A drone's wing fairing is held at the front by one hand-turned screw. The skin beneath is too thin for a thread, so something inside must receive the screw.

- Datum: thrust line; x forward, y left, z up, in mm.
- The M4 screw is vertical at x 357, y 0. It enters through the crown at z 114, where the skin is 1.1 thick.
- The skin is jointed along y = 0 and slopes gently down toward the nose.
- A plywood frame's front face stands at x 351 and is available for support.
- Keep above z 88; wing connectors lie below.
- Air lifts the fairing with up to 20 N; add hand tightening.
- The screw is undone at every fuel change.
- Quantity: ten a year.

Repeated use calls for a metal thread with solid material round it. The block is powder-printed PA12, because its top must match the curved, sloping crown and ten pieces do not justify tooling.

It is 20 mm wide, 14 mm long and about 11 mm high. The flat rear face bonds to the frame. The top follows the skin with 0.15 mm left for adhesive and spans the centre joint, so both halves are tied together beside the screw.

A 5.6 mm vertical hole for a heat-set M4 insert runs right through, leaving room for the screw's end. The usual M4 insert needs that size: a 5 mm hole would be about 0.6 mm too small, and the insert would push melted nylon out of it. If the insert's maker gives another figure, that one goes into the program before the block is printed. The hole leaves 3.2 mm of nylon toward the frame and 7.2 mm at each side. The underside stays near z 102, well above the connectors.

The model, in build123d:

```python
"""Latch block. Bonded to the fan frame and across the shells' seam; takes the fairing's thumb screw."""

import math
from bisect import bisect
from functools import cache
from build123d import *

HULL = [  # station, half width, keel, widest line, crown
    (-468, 4, 31, 37, 42), (-420, 17, 16, 37, 54), (-350, 34, -2, 36, 70), (-290, 47, -17, 35, 83),
    (-225, 60, -31, 34, 94), (-140, 75, -47, 33, 107), (-50, 87, -61, 32, 117), (60, 96, -72, 31, 125),
    (170, 99, -77, 29, 126), (270, 98, -79, 26, 123), (360, 93, -78, 22, 114), (445, 84, -75, 18, 98),
    (520, 73, -69, 12, 81), (590, 58, -57, 6, 62), (620, 49, -48, 3, 50), (644, 39, -39, 0, 39)]
FULLNESS = 2.35  # of the upper half of a section; 2 is an ellipse
NOSE_END = HULL[-1][0]
SHELL_WALL = 1.1
LINING = SHELL_WALL + 0.15  # outside of the hull to what is bonded into it
BAY_AFT = 95
FAIRING_RISE = 5
THUMB_SCREW_X = 357
PLY = 4
FAN_FRAME_X = 347


def rad(angle):
    return math.radians(angle)


def polar(r, angle):
    return r * math.cos(rad(angle)), r * math.sin(rad(angle))


def block(xs, ys, zs):
    """A box between two values on each axis."""
    (x0, x1), (y0, y1), (z0, z1) = sorted(xs), sorted(ys), sorted(zs)
    return Solid.make_box(x1 - x0, y1 - y0, z1 - z0, Plane((x0, y0, z0)))


def peg(d, start, way, length):
    """A cylinder that starts at a point."""
    return Solid.make_cylinder(d / 2, length, Plane(origin=start, z_dir=way))


def hull_row(x):
    """Half width, keel, widest line and crown at a station, on a fair curve through HULL."""
    k = min(max(bisect([r[0] for r in HULL], x) - 1, 0), len(HULL) - 2)
    step = HULL[k + 1][0] - HULL[k][0]
    t = (x - HULL[k][0]) / step

    def slope(i, j):
        a, b = HULL[max(i - 1, 0)], HULL[min(i + 1, len(HULL) - 1)]
        return (b[j] - a[j]) / (b[0] - a[0]) * step

    return [(1 - t) ** 2 * ((1 + 2 * t) * HULL[k][j] + t * slope(k, j)) + t * t * ((3 - 2 * t) * HULL[k + 1][j] + (t - 1) * slope(k + 1, j)) for j in (1, 2, 3, 4)]


def hull_sizes(x, inset=0.0):
    """The same, inset square to the skin, with the fullness, which fades to a circle at the motor."""
    (width, keel, mid, crown), ahead = hull_row(x), hull_row(x + 1)
    width, keel, crown = (v + way * inset * math.hypot(1, w - v) for v, w, way in ((width, ahead[0], -1), (keel, ahead[1], 1), (crown, ahead[3], -1)))
    return width, keel, mid, crown, 2 + (FULLNESS - 2) * math.tanh(max(NOSE_END - x, 0) / 60)


def half_outline(x, inset, side, rise=0.0):
    """One side of a section, from keel to crown."""
    width, keel, mid, crown, n = hull_sizes(x, inset)
    points = []
    for k in range(13):
        c, s = polar(1, 15 * k - 90)
        r = (abs(c) ** n + abs(s) ** n) ** (-1 / n) if s > 0 else 1
        points.append(Vector(x, side * width * c * r * (0 < k < 12), mid + s * r * (crown + rise - mid if s > 0 else mid - keel)))
    ways = [Vector(0, way * side * width * math.pi / 12, 0) for way in (1, -1)]
    return Edge.make_spline(points, ways, parameters=list(range(13)), scale=False)


def stations(aft, front, step=30):
    count = max(round((front - aft) / step), 2)
    return [aft + (front - aft) * k / count for k in range(count + 1)]


def fairing_rise(x):
    return FAIRING_RISE * math.sin(math.pi * (x - BAY_AFT) / 360)


@cache
def hull(aft, front, inset=0.0, faired=False):
    """The solid fuselage between two stations; faired lifts its crown over the wing."""
    return Solid.make_loft([Wire([half_outline(x, inset, side, faired * fairing_rise(x)) for side in (1, -1)]) for x in stations(aft, front, 30 if front < 600 else 18)])


aft, crown = FAN_FRAME_X + PLY, hull_row(THUMB_SCREW_X)[3]
with BuildPart() as latch:
    add(block((aft, aft + 14), (-10, 10), (crown - 12, crown + 5)) & hull(aft - 5, aft + 25, LINING))
    add(peg(5.6, (THUMB_SCREW_X, 0, crown + 5), (0, 0, -1), 20), mode=Mode.SUBTRACT)  # for a heat-set M4 insert

result = latch.part
```
